The open stern of a small outdoor robot's hull needs a removable closure that also lets in cooling air but not splashed water. Take the hull's tail corner, on the centre plane, as datum. From it the stern rises upright for 10.7 mm to the roof, and runs down and forward for 46.5 mm at 41° to the horizontal, where it meets the level top of the lower hull. The stern is 102 mm wide, and its opening 96 mm.

M3 threads lie 43.5 mm each side of the middle: two in the upright face, 4.5 mm above the corner, and two in the sloping face, 32 mm down it. A finger well, 46 mm wide, runs out through the stern with its floor 3 mm below the corner. From about 20 mm below the corner downward, fenders leave 102 mm of width. There is no load but handling. Yearly need: 20.

One bent plate covers both faces, so no seam lies at the corner. PA12, sintered, forms the bend, the slots and the baffle in one piece; printing it on its side edge keeps it from warping.

The plate is 2.5 mm thick and 106 mm wide. Lower down it narrows to 101.4 mm, which leaves 0.3 mm to each fender. The finger well is cut straight through, so a hand enters from behind.

Air comes in through eight slots, 2.5 x 18 mm, in the sloping face. That face looks downward, so rain can't fall into them. Splashes from below can, and for those a baffle stands 3 mm behind the slots, closed at the bottom and sides and open only at its top. Water that hits the baffle runs out through the slots again. A drop that flies straight up climbs 3 x tan 41° = 2.6 mm along the slope on its way to the baffle. If that ended 1.2 mm above the slots, splashes through the top 1.4 mm of each slot would get past it into the hull, so it reaches 4.2 mm above them, 1.6 mm more than the drop climbs. Only drops that lean more than 13° astern can still clear its edge; they strike the underside of the finger well, over the gap, and drip back into it. The four screw holes are 3.4 mm.

The part in CadQuery (millimetres):

```python
"""Tail plate. The hull's tail corner lies at y = 143, z = 84; +y is astern and +z is up."""

import math
import cadquery as cq

SIDES = {"left": 1, "right": -1}
FAR = 400  # a cut that goes through everything
GAP = 0.3  # round sintered faces that locate something; they stray by 0.25
M3_CLEAR = 3.4
WALL = 2.5
SEAM_Z = 53.5
SHELF_Y = -109.5
PANEL_HALF = 51
NOSE_Y = -113.5
NOSE_LOW = 59
CREASE_R = 2
CREST, KNEE_Y, GLACIS, ROOF_FALL, REAR_FALL = (-9, 114), 82, 15, 1.5, 15.5
TAIL_Y, TAIL_Z, TAIL_RAKE, TAIL_HALF, TAIL_PROUD, TAIL_CLIP = 143, 84, 41, 53, 1, 2.5
GRIP_HALF, GRIP_FROM, GRIP_FLOOR, GRIP_R = 23, 108, 81, 4  # finger well under the handle, open astern
TAIL_SCREW_X, TAIL_SCREW_Z, TAIL_SCREW_AT = 43.5, 88.5, 32
VENT_AT, VENT_XS, VENT_W, VENT_L = 30, (3, 9, 15, 21), 2.5, 18
BAFFLE_GAP, BAFFLE_T, BAFFLE_OVER = 3, 1.2, 4.2  # it reaches so far above the slots that a drop flying straight up hits it
FENDER = [(-125, 57), (-71, 74), (56, 74), (126, 63)]


def tan(degrees):
    return math.tan(math.radians(degrees))


def polar(radius, degrees):
    return radius * math.cos(math.radians(degrees)), radius * math.sin(math.radians(degrees))


def height(line, y):
    """Of a line of (y, z) points, which runs on past its ends."""
    (y0, z0), (y1, z1) = next((pair for pair in zip(line, line[1:]) if y <= pair[1][0]), line[-2:])
    return z0 + (z1 - z0) * (y - y0) / (y1 - y0)


def inset(corners, depths):
    """A clockwise outline with each edge moved inward by its own depth."""
    edges = []
    for a, b, depth in zip(corners, corners[1:] + corners[:1], depths):
        ny, nz = (b[1] - a[1]) / math.dist(a, b), (a[0] - b[0]) / math.dist(a, b)
        edges.append((ny, nz, ny * a[0] + nz * a[1] + depth))
    return [((c * e - b * f) / (a * e - b * d), (a * f - c * d) / (a * e - b * d)) for (a, b, c), (d, e, f) in zip(edges[-1:] + edges, edges)]


KNEE = (KNEE_Y, CREST[1] - (KNEE_Y - CREST[0]) * tan(ROOF_FALL))
ROOF = [(NOSE_Y, CREST[1] - (CREST[0] - NOSE_Y) * tan(GLACIS)), CREST, KNEE, (TAIL_Y, KNEE[1] - (TAIL_Y - KNEE_Y) * tan(REAR_FALL))]
HULL = [(SHELF_Y, SEAM_Z), (NOSE_Y, NOSE_LOW), *ROOF, (TAIL_Y, TAIL_Z), (TAIL_Y - (TAIL_Z - SEAM_Z) / tan(TAIL_RAKE), SEAM_Z)]
TAIL = inset(HULL, [0, 0, 0, 0, -TAIL_PROUD, -WALL, -WALL, 0])


def on_tail(down):
    """On the hull's undercut tail, so far down from its corner."""
    dy, dz = polar(1, TAIL_RAKE)
    return cq.Workplane(cq.Plane(origin=(0, TAIL_Y - down * dy, TAIL_Z - down * dz), xDir=(1, 0, 0), normal=(0, dz, -dy)))


BOTH = list(SIDES.values())

top = inset(HULL, [0, 0, 0, 0, -TAIL_PROUD, 0, 0, 0])[5]
plate = (
    cq.Workplane("YZ")
    .polyline([top, *TAIL[5:], HULL[7], HULL[6]])
    .close()
    .extrude(TAIL_HALF, both=True)
    .edges(cq.selectors.NearestToPointSelector((0, *TAIL[6])))
    .fillet(CREASE_R)
)
plate = plate.edges("<X or >X").edges(">Z").chamfer(TAIL_CLIP)

relief = [(KNEE_Y, 0), *[(y, height(FENDER, y) + GAP) for y in (KNEE_Y, TAIL_Y)], (TAIL_Y, 0)]
for s in BOTH:  # narrower between the fenders
    plate = plate.cut(
        cq.Workplane("YZ", origin=(s * (PANEL_HALF - GAP), 0, 0)).polyline(relief).close().extrude(s * TAIL_HALF)
    )

finger_well = (
    cq.Workplane("XY")
    .box(2 * GRIP_HALF, FAR, FAR, centered=(True, False, False))
    .edges("|Y and <Z")
    .fillet(GRIP_R)
    .translate((0, GRIP_FROM, GRIP_FLOOR))
)
plate = plate.cut(finger_well)

# a baffle, open only at its top: what hits it runs out again
baffle = (2 * VENT_XS[-1] + VENT_W + 2 * BAFFLE_T, BAFFLE_OVER + VENT_L + BAFFLE_T)
baffle_at = VENT_AT - (BAFFLE_OVER - BAFFLE_T) / 2
plate = plate.union(on_tail(baffle_at).rect(*baffle).extrude(-(BAFFLE_GAP + BAFFLE_T)))
plate = plate.cut(on_tail(baffle_at - BAFFLE_T).rect(baffle[0] - 2 * BAFFLE_T, baffle[1]).extrude(-BAFFLE_GAP))

# air inlets
plate = plate.cut(
    on_tail(VENT_AT)
    .pushPoints([(s * x, 0) for s in BOTH for x in VENT_XS])
    .slot2D(VENT_L, VENT_W, 90)
    .extrude(WALL)
)

screws = [(s * TAIL_SCREW_X, 0) for s in BOTH]
plate = plate.cut(
    cq.Workplane("XZ", origin=(0, TAIL_Y, TAIL_SCREW_Z)).pushPoints(screws).circle(M3_CLEAR / 2).extrude(-(WALL + 1))
)
plate = plate.cut(on_tail(TAIL_SCREW_AT).pushPoints(screws).circle(M3_CLEAR / 2).extrude(WALL + 1))

result = plate
```
